- Covers the service window into the greased gear room of a painting robot's wrist.
- Datum: the centre of that round window, 38 mm in diameter, in a flat machined aluminium face.
- The face reaches 38 mm and 46 mm from the datum lengthwise, and 37 mm to each side across.
- Tapped holes for M3 cylinder-head screws (head 5.5 × 3 mm) stand at the corners of a 60 mm square about the datum.
- Sealed with liquid gasket; grease inside, overspray and solvent outside.
- No screw head may stand proud, since the wrist is wiped down and swings close to the work.
- No load beyond handling; 300 a year.

With no real load, the screw heads decide the thickness. An M3 head is 3 mm high and is sunk 3.2, and I want nearly 3 mm of metal under it. That makes a 6 mm plate with 2.8 left.

It is milled from 6061-T6, with four counterbored holes. Sheet thin enough to cut and use as it is couldn't hide the heads.

- The outline is 72 × 72 mm with 4 mm corners. It stays 1 mm inside the face at its narrowest, so no edge overhangs.
- Round the 38 mm window there remains a land at least 17 mm wide for the gasket.
- The counterbores, 6 mm wide, keep 3 mm of metal to the edges.
- The plate is square with a square hole pattern, so it fits in any of four turns.

The part in CadQuery (millimetres):

```python
"""Wrist lid."""

import cadquery as cq

CLEARANCE = {3: 3.4, 4: 4.5, 5: 5.5, 6: 6.6, 8: 9, 10: 11, 12: 13.5}
SINK_D = {3: 6, 4: 7.5, 5: 9.5, 6: 11, 8: 14, 10: 18, 12: 20}

LID = (36, 36)
LID_T = 6

result = (
    cq.Workplane("XY")
    .rect(2 * LID[0], 2 * LID[1])
    .extrude(LID_T)
    .edges("|Z")
    .fillet(4)
    .faces(">Z")
    .workplane(origin=(0, 0, LID_T))
    .rarray(60, 60, 2, 2)
    .cboreHole(CLEARANCE[3], SINK_D[3], 3.2)
)
```
